- Joins a steel post to the underside of the top flange from which a camera head hangs.
- Datum: the flange's flat underside, on the post's axis; sizes run downward.
- Post: a rod 11.96 mm across. Its end face is at 15 mm, with a 0.3 mm chamfer and an M8 thread.
- An M8 screw comes down through the flange into that thread, tightened to 8 kN.
- Working load: about 180 N of pull, and sway from the crane in all directions.
- The flange's flat ends 16 mm outside the axis; the post widens to a collar at 48 mm.
- Seen from outside, in dust and drizzle.
- A year's build takes 80.

The screw clamps this piece between the flange and the end of the post, so the small ring on top of the post decides the bore. With an 8.4 mm screw hole the post bears on 46 mm², and 8 kN gives 174 MPa. A usual 9 mm hole would leave only 38 mm² and 212 MPa, close to what I want to put on aluminium 6061-T6.

Below that seat a 12 mm bore takes the post for another 12 mm and holds it upright when the head sways. The outside is 30 mm, which stays on the flange's flat and, inside a 3 mm chamfer, rests on it over 24 mm. That is a broad foot against tipping. The lower rim has a 6 mm chamfer.

Everything is concentric, so it is turned and bored from bar, 27 mm long, and anodised black.

CAD program (FreeCAD, mm):

```python
"""Post head. Z runs upward from its lower end; the flange's underside lies at z = 27."""

import math
import FreeCAD as App
import Part
from FreeCAD import Vector

LEAD_IN = 0.5  # chamfer at the mouth of the post's bore


def chamfered(profile):
    """The points of a turned profile whose corners are (radius, z), or (radius, z, chamfer)."""
    points = []
    for before, corner, after in zip(profile[-1:] + profile[:-1], profile, profile[1:] + profile[:1]):
        if len(corner) == 2:
            points.append(Vector(corner[0], 0, corner[1]))
            continue
        x, z, chamfer = corner
        for other in (before, after):
            share = chamfer / math.dist((x, z), other[:2])
            points.append(Vector(x + (other[0] - x) * share, 0, z + (other[1] - z) * share))
    return points


def section(profile):
    """A turned profile as the face that is revolved about Z."""
    points = chamfered(profile)
    return Part.Face(Part.makePolygon(points + points[:1]))


POST_HEAD_HIGH = 27
POST_HEAD_D = 30
POST_ROD = 12
POST_SUNK = 12
POST_HEAD_BORE = 8.4
POST_HEAD_PROFILE = [
    (POST_ROD / 2, 0, LEAD_IN), (POST_HEAD_D / 2, 0, 6), (POST_HEAD_D / 2, POST_HEAD_HIGH, 3), (POST_HEAD_BORE / 2, POST_HEAD_HIGH), (POST_HEAD_BORE / 2, POST_SUNK), (POST_ROD / 2, POST_SUNK),
]

head = section(POST_HEAD_PROFILE).revolve(Vector(0, 0, 0), Vector(0, 0, 1), 360)

result = head
Part.show(result)
```
